Along each side of a machine's cover frame, just under the roof, runs a rail that ties the corner posts together. Distances are from its middle.

- Posts, 30 × 40 mm, stand under it at 780 to 820 each way, flush with its outer face.
- Cross rails 40 mm wide and 30 mm high meet its inner face at 560 to 600 each way, tops level. Short stubs of the same section meet it at 780 to 820.
- The roof sheet lies on top, with M4 screws 200 each way, 15 in from the outer face.
- A side panel covers the outer face, with M4 screws 280 each way, 15 below the top.
- Panels come off for service from outside only.
- A sprung hood loads each cross-rail joint with up to 300 N, up or down.
- Room: 50 high, 60 wide.
- Indoors, painted like the frame; 200 a year.

Everything that meets this rail is 30 mm high or wide, so a 30 × 30 mm box section keeps all faces flush for welding and for the panels. It is sawn from S235 tube with a 2.5 mm wall, 1640 mm long, to cover both posts.

Two loads of 300 N, each 220 mm from a post's centre, bend the stretch between them with 66 N m. At the roof screw holes that gives about 36 MPa, against a yield of 235.

A 2.5 mm wall is too thin for a durable M4 thread, and nobody can hold a nut inside a closed tube. The four holes are therefore 6.1 mm, for rivet nuts set from outside. They are drilled after the frame is welded, so the panels fit the frame as it came out. The rail is then powder coated with the frame.

The model, in build123d:

```python
"""Top rail, drawn at its place in the machine: it runs along Y with its middle at y = 0, its outer face at x = 698 and its top at z = 1430."""

import math
from dataclasses import dataclass, replace
from build123d import *

X, Y, Z = Vector(1, 0, 0), Vector(0, 1, 0), Vector(0, 0, 1)
TURNED = Rot(0, 0, 180)
CAP, BUTTON = "ISO4762", "ISO7380"
PITCH = {2: 0.4, 2.5: 0.45, 3: 0.5, 4: 0.7, 5: 0.8, 6: 1, 8: 1.25, 10: 1.5, 20: 1.5, 24: 3}  # M20 is a fine thread, the others are coarse
RIVET_D = 6.1


def about(middle, size):
    """A span (from, to) of that size."""
    return (middle - size / 2, middle + size / 2)


def beyond(start, size):
    return tuple(sorted((start, start + size)))


def inset(span, by):
    return (span[0] + by, span[1] - by)


def mid(span):
    return (span[0] + span[1]) / 2


def extent(span):
    return span[1] - span[0]


def row(count, pitch, middle=0):
    return [middle + (k - (count - 1) / 2) * pitch for k in range(count)]


def grid(xs, ys, zs):
    xs, ys, zs = (v if isinstance(v, (list, tuple)) else [v] for v in (xs, ys, zs))
    return [Vector(x, y, z) for x in xs for y in ys for z in zs]


def point_at(place, point):
    return (place * Pos(Vector(point))).position


def way_at(place, way):
    return point_at(place, way) - place.position


@dataclass(frozen=True)
class Bolts:
    """A screw pattern. Its points lie on the tapped face; the heads bear at `grip` along `out`, `sunk` deep in their piece."""
    d: float
    length: float
    grip: float
    out: Vector
    points: list
    head: str = CAP
    sunk: float = 0

    @property
    def depth(self):
        return math.ceil(self.length - self.grip + 1.5 * PITCH[self.d])

    def at(self, place):
        return replace(self, out=way_at(place, self.out), points=[point_at(place, p) for p in self.points])

    def hand(self, side):
        """The pattern on the right (1) or the left (-1)."""
        return replace(self, out=Vector(side * self.out.X, self.out.Y, self.out.Z), points=[Vector(side * p.X, p.Y, p.Z) for p in self.points])

    def both_ends(self):
        """The pattern at the front and at the rear of the right side."""
        return self, self.hand(-1).at(TURNED)


SHEET = 2
STOUT = 3
FRONT = -895
ROOF_Z = 1432
COLUMN_X = (452, 700)
COLUMN_BACK = -800
COLUMN_MID = mid(COLUMN_X)
LEG_X = (424, 696)
TOWERS = grid(616, (-320, 700), ROOF_Z)
BAY_PANEL_Y = about(0, 398)
DOOR_Y = (202, 775)
DOOR_AXIS = Vector(LEG_X[1] + 5, DOOR_Y[1] + 2)
DOOR_HINGE_Z = (230, 540)
PANE_T = 4
HOOD_FRONT = FRONT + PANE_T
HINGE_X = row(2, 780)
HOOD_STOP_T = 3
SWITCH_Y = beyond(HOOD_FRONT + SHEET + 4, 50)
SWITCH_Z = (1005, 1035)
CONSOLE_Y, CONSOLE_Z = -945, (1082, 1282)
PANEL_Z = (1107, 1260)
SOLE_X = inset(LEG_X, SHEET)
DECK_X = about(0, 1396)
DECK_Y = about(0, 1640)
DECK_Z = (614, 644)
WALL_X = beyond(SOLE_X[0], 20)
TUBE_WALL, TUBE_R = 2.5, 4
POST_X = beyond(DECK_X[1], -30)
FRAME_Z = beyond(ROOF_Z - SHEET, -30)
CROSS_RAIL_Y = (-600, -560)
PURLIN_X = about(COLUMN_X[0], 40)
TROUGH_X, TROUGH_Z, TROUGH_WALL = beyond(POST_X[1], -64), (1212, 1242), 3
PICK_Y = -420
CHAIN_WALL = 3
Y_CHAIN_AT = Pos(mid(TROUGH_X), -122, TROUGH_Z[0] + TROUGH_WALL) * Rot(0, 0, 90)
Y_CHAIN_BACK = 135
CHASSIS_X = beyond(WALL_X[1], 20)
TERMINAL_Z = 360
UNITS = {  # width, height, depth, places on the right chassis, places on the left one
    "Servo drive": (55, 170, 160, (-660, -580, -500, -50), (-660, -580, -500)),
    "Head supply": (85, 190, 128, (-405,), (-405,)),
    "Control supply": (63, 125, 113, (-310,), (-310,)),
    "Terminal block": (150, 50, 110, (-180,), (-180,)),
    "Computer": (270, 180, 170, (180,), ()),
    "Safety relay": (23, 100, 115, (390,), ()),
    "Contactor": (45, 80, 95, (455, 515), ()),
    "Mains filter": (55, 110, 60, (590,), ()),
    "Breaker": (36, 85, 75, (665,), ()),
    "Valve island": (110, 70, 60, (), (160,)),
    "Dump valve": (50, 100, 70, (), (272,)),
    "Earth bar": (20, 144, 20, (346,), (520,)),
    "Air unit": (100, 170, 70, (), (380,)),
}


def rivet_screws(out, points, grip=SHEET):
    """Into the rivet nuts of a sheet or tube."""
    return Bolts(4, 10 if grip <= STOUT else 12, grip, out, points, BUTTON)


BAY_DECK_SCREWS = Bolts(4, 40, extent(DECK_Z), Z, grid(LEG_X[1] - 16, inset(BAY_PANEL_Y, 14), DECK_Z[0]))
DOOR_SCREWS = rivet_screws(X, grid(LEG_X[1] - DOOR_AXIS.X, 17, row(2, 24)), 4)
DOOR_HINGES = {end: [Pos(DOOR_AXIS.X, end * DOOR_AXIS.Y, z) * Rot(90 + 90 * end, 0, 0) for z in DOOR_HINGE_Z] for end in (-1, 1)}
DOORS = {"Left bay door": -1, "Right bay door": 1}
CHEEK_SCREWS = rivet_screws(X, grid(POST_X[1], COLUMN_BACK - 10, (700, 1340)))
SIDE_POST_SCREWS = CHEEK_SCREWS.at(Pos(0, 20))
SIDE_TOP_SCREWS = rivet_screws(X, grid(POST_X[1], row(2, 560), mid(FRAME_Z)))
COLUMN_SCREWS = rivet_screws(Z, grid(row(2, 140, COLUMN_MID), COLUMN_BACK - 10, FRAME_Z[1]))
EAVE_END_SCREWS = COLUMN_SCREWS.at(Pos(0, 20))
EAVE_RAIL_SCREWS = rivet_screws(Z, grid(mid(POST_X), row(2, 400), FRAME_Z[1]))
EAVE_PURLIN_SCREWS = rivet_screws(Z, grid(mid(PURLIN_X) + 10, row(3, 520), FRAME_Z[1]))
ROOF_SCREWS = EAVE_PURLIN_SCREWS.at(Pos(-20, 0))
TOWER_SCREWS = rivet_screws(Z, [(36 * X).rotate(Axis.Z, a) for a in (0, 120, 240)], 4)
HINGE_FRAME_SCREWS = rivet_screws(Z, grid(row(2, 36), mid(CROSS_RAIL_Y), FRAME_Z[1]), 5)
HOOD_STOP_SCREWS = rivet_screws(Z, grid(row(3, 60), mid(CROSS_RAIL_Y), FRAME_Z[1]), HOOD_STOP_T + SHEET)
HINGE_HOOD_SCREWS = rivet_screws(Z, grid(row(2, 36), -626, ROOF_Z), 4)
SWITCH_SCREWS = Bolts(4, 25, 18, -X, grid(COLUMN_X[0], row(2, 22, mid(SWITCH_Y)), mid(SWITCH_Z)))
PANEL_SCREWS = rivet_screws(-Y, grid(row(3, 107, COLUMN_MID), CONSOLE_Y, row(2, 135, mid(PANEL_Z))))
SHELF_SCREWS = rivet_screws(-Y, grid(row(2, 214, COLUMN_MID), FRONT, (942, 963, 1003)), STOUT)
TRAY_SCREWS = rivet_screws(-Y, grid(row(2, 214, COLUMN_MID), FRONT, 1030), STOUT)
BRACKET_SCREWS = rivet_screws(Z, grid(row(2, 44, COLUMN_MID), (-928, -906), CONSOLE_Z[1]), STOUT)


def anchor_screws(back, spacer=0):
    """Through the floor of a cable chain's fixed end."""
    return rivet_screws(Z, grid(12 - back, row(2, 32), -spacer), CHAIN_WALL + spacer)


def unit_screws(name):
    """Through the two lugs of a unit on a chassis."""
    return rivet_screws(X, grid(CHASSIS_X[1], 0, (TERMINAL_Z - 8, TERMINAL_Z + UNITS[name][1] + 8)), 3)


RIVET_NUTS = {  # piece: its wall, and the screws that go into it
    "Corner post": (TUBE_WALL, CHEEK_SCREWS, SIDE_POST_SCREWS),
    "Top rail": (TUBE_WALL, SIDE_TOP_SCREWS, EAVE_RAIL_SCREWS),
    "Cross rail": (TUBE_WALL, *(HINGE_FRAME_SCREWS.at(Pos(x, 0)) for x in HINGE_X), HOOD_STOP_SCREWS),
    "Purlin": (TUBE_WALL, EAVE_PURLIN_SCREWS, ROOF_SCREWS),
    "Frame stub": (TUBE_WALL, COLUMN_SCREWS, EAVE_END_SCREWS),
    "Y trough": (TROUGH_WALL, anchor_screws(Y_CHAIN_BACK).at(Pos(0, PICK_Y) * Y_CHAIN_AT)),
    "Console column": (SHEET, SHELF_SCREWS, TRAY_SCREWS),
    "Console": (SHEET, PANEL_SCREWS, BRACKET_SCREWS),
    "Inner cheek": (STOUT, SWITCH_SCREWS),
    "Bay panel": (SHEET, BAY_DECK_SCREWS),
    "Right roof": (SHEET, *(TOWER_SCREWS.at(Pos(t)) for t in TOWERS)),
    "Hood frame": (SHEET, *(HINGE_HOOD_SCREWS.at(Pos(x, 0)) for x in HINGE_X)),
    **{door: (SHEET, *(DOOR_SCREWS.at(hinge) for hinge in DOOR_HINGES[end])) for door, end in DOORS.items()},
    **{piece: (SHEET, *(unit_screws(name).at(Pos(0, y)) for name, unit in UNITS.items() for y in unit[3 + k])) for k, piece in enumerate(("Right chassis", "Left chassis"))},
}


def rect(u, v, radius=0):
    return [(u[0], v[0], radius), (u[1], v[0], radius), (u[1], v[1], radius), (u[0], v[1], radius)]


def sketch(corners):
    """A face from corners (u, v) or (u, v, radius)."""
    points, ends, edges = [Vector(*c[:2]) for c in corners], [], []
    for k, (corner, p) in enumerate(zip(corners, points)):
        radius = corner[2] if len(corner) > 2 else 0
        a, b = (points[k - 1] - p).normalized(), (points[(k + 1) % len(points)] - p).normalized()
        half = math.radians(a.get_angle(b)) / 2
        setback = radius / math.tan(half)
        ends.append((p + a * setback, p + (a + b).normalized() * (radius / math.sin(half) - radius) if radius else None, p + b * setback))
    for (start, crown, end), following in zip(ends, ends[1:] + ends[:1]):
        if crown is not None:
            edges.append(Edge.make_three_point_arc(start, crown, end))
        if (following[0] - end).length > 1e-6:
            edges.append(Edge.make_line(end, following[0]))
    return Face(Wire(edges))


def pad(axis, span, *outlines, mode=Mode.ADD):
    """Extrudes outlines over a span: (y, z) along X, (x, z) along Y, (x, y) along Z, or along a plane's normal."""
    plane = axis if isinstance(axis, Plane) else Plane.YZ if axis == X else Plane.XZ if axis == Y else Plane.XY
    start = plane.offset(-span[1] if axis is Y else span[0])
    extrude([start * sketch(o) for o in outlines], amount=extent(span), dir=plane.z_dir, mode=mode)


def pocket(axis, span, *outlines):
    pad(axis, span, *outlines, mode=Mode.SUBTRACT)


def holes(steps):
    """Cuts round steps (start, way, diameter, depth) in one go."""
    add([Solid.make_cylinder(d / 2, depth, Plane(start, z_dir=way)) for start, way, d, depth in steps if depth], mode=Mode.SUBTRACT)


def rivet_holes(piece):
    wall, *patterns = RIVET_NUTS[piece]
    holes((p, -b.out, RIVET_D, wall) for b in patterns for p in b.points)


def tube(axis, span, u, v):
    pad(axis, span, rect(u, v, TUBE_R))
    pocket(axis, span, rect(inset(u, TUBE_WALL), inset(v, TUBE_WALL), TUBE_R - TUBE_WALL))


with BuildPart() as p:
    tube(Y, DECK_Y, POST_X, FRAME_Z)
    rivet_holes("Top rail")

result = p.part
```
